A paralysed foot has to stay down in the heel cup of its exoskeleton while the leg swings. I'd like the upper of two straps that cross the instep, one per foot, 200 a year.

It starts at the inner side of the foot, on the outer face of the plastic heel cup, whose wall is 3 mm thick, at two 5 mm rivets set 32 mm apart across the strap. From there it goes over the shoe and laps onto the second strap, which comes from the other side. Loop tape 50 mm wide is sewn on that strap and lies 106 to 170 mm along this one's course from its root. The matching hook tape will be sewn to the underside of yours.

A therapist opens and closes it with one hand for every patient. The load is a limp foot and shoe of about 2 kg. It must bend easily over different shoes and must not cut into them.

The strap has to be soft over the shoe yet hold two rivets and a seam, so I use 2 mm leather. It is cut flat with its holes and takes its curve when it is laid over the foot, so it needs no forming tool.

The width is 52 mm, which backs the 50 mm tape fully. The length is 180 mm: the tape ends at 170 mm, and the last 10 mm stay free for the fingers to lift. Even at a modest 10 N/cm², a lap of about 64 × 50 mm holds some 320 N, many times the weight of the foot.

The two 5.2 mm rivet holes lie 11 mm from the end and 16 mm either side of the middle. That leaves about 8 mm of leather behind each rivet and spreads the pull, so the strap can't turn on its root. The corners are rounded to 8 mm, so they neither catch nor curl.

The model, in FreeCAD:

```python
"""Instep strap, drawn as worn: its root lies at x = 48, y = 0; x runs across the foot, y up from the root and z across the strap."""

import math
import FreeCAD as App
import Part
from FreeCAD import Vector

SIDES = (-1, 1)
RIVET_HOLE = 5.2


class Band:
    def __init__(self, posts, near, far, width, corner, span):
        self.posts = posts
        self.near = near
        self.far = far
        self.width = width
        self.corner = corner
        self.span = span


STRAP_T = 2
RIVET_Z, RIVET_EDGE = 16, 11
INSTEP_STRAP = Band([(48, 0, 0), (68, 24, -20), (0, 56, 52), (-52, 0, 0)], 0, STRAP_T, 52, 8, (0, 180))


class Run:
    def __init__(self, x, y, heading, length, curve):
        self.x = x
        self.y = y
        self.heading = heading
        self.length = length
        self.curve = curve


def along(run, s, right=0):
    """The point and heading s along a run, and so far to its right."""
    heading = run.heading + run.curve * s
    if run.curve:
        x = run.x + (math.sin(heading) - math.sin(run.heading)) / run.curve
        y = run.y - (math.cos(heading) - math.cos(run.heading)) / run.curve
    else:
        x, y = run.x + s * math.cos(heading), run.y + s * math.sin(heading)
    return x + right * math.sin(heading), y - right * math.cos(heading), heading


def runs(band):
    """The straights and arcs of a band."""
    whole = []
    for (x0, y0, r0), (x1, y1, r1) in zip(band.posts, band.posts[1:]):
        apart = math.hypot(x1 - x0, y1 - y0)
        heading = math.atan2(y1 - y0, x1 - x0) - math.asin((r1 - r0) / apart)
        if whole:
            x, y, last = along(whole[-1], whole[-1].length)
            whole.append(Run(x, y, last, abs(r0) * ((heading - last) * math.copysign(1, r0) % math.tau), 1 / r0))
        whole.append(Run(x0 + r0 * math.sin(heading), y0 - r0 * math.cos(heading), heading, math.sqrt(apart ** 2 - (r1 - r0) ** 2), 0))
    first, last = band.span
    kept, s = [], 0
    for run in whole:
        a, b = max(first - s, 0), min(last - s, run.length)
        if b - a > 1e-3:
            kept.append(Run(*along(run, a), b - a, run.curve))
        s += run.length
    return kept


def point(run, s, right, z):
    x, y, heading = along(run, s, right)
    return Vector(x, y, z)


def course_line(course, right, z):
    edges = []
    for run in course:
        start, middle, end = (point(run, run.length * k / 2, right, z) for k in range(3))
        if run.curve:
            edges.append(Part.Arc(start, middle, end).toShape())
        else:
            edges.append(Part.LineSegment(start, end).toShape())
    return edges


def even_band(band):
    """A band of one width, with rounded ends."""
    course = runs(band)
    ends = [(course[0], 0), (course[-1], course[-1].length)]
    low, high = -band.width / 2, band.width / 2
    edges = course_line(course, band.near, low) + course_line(course, band.far, low)
    for run, s in ends:
        edges.append(Part.LineSegment(point(run, s, band.near, low), point(run, s, band.far, low)).toShape())
    profile = Part.Face(Part.Wire(Part.sortEdges(edges)[0]))
    strip = profile.extrude(Vector(0, 0, band.width))
    tips = [point(run, s, (band.near + band.far) / 2, z) for run, s in ends for z in (low, high)]
    corners = [min(strip.Edges, key=lambda e: e.CenterOfMass.distanceToPoint(tip)) for tip in tips]
    return strip.makeFillet(band.corner, corners)


def on_band(band, s, z):
    """A place on a band's far face, s along its line, and the direction out of the face."""
    for run in runs(band):
        if s <= run.length:
            x, y, heading = along(run, s, band.far)
            return Vector(x, y, z), Vector(math.sin(heading), -math.cos(heading), 0)
        s -= run.length


STRAP_RIVETS = [(RIVET_EDGE, k * RIVET_Z, RIVET_HOLE) for k in SIDES]
strip = even_band(INSTEP_STRAP)
band = INSTEP_STRAP
holes = STRAP_RIVETS

piece = strip
for s, z, d in holes:
    place, out = on_band(band, s, z)
    depth = 3 * abs(band.far - band.near)
    piece = piece.cut(Part.makeCylinder(d / 2, depth, place - out * (depth / 2), out))

result = piece
Part.show(result)
```
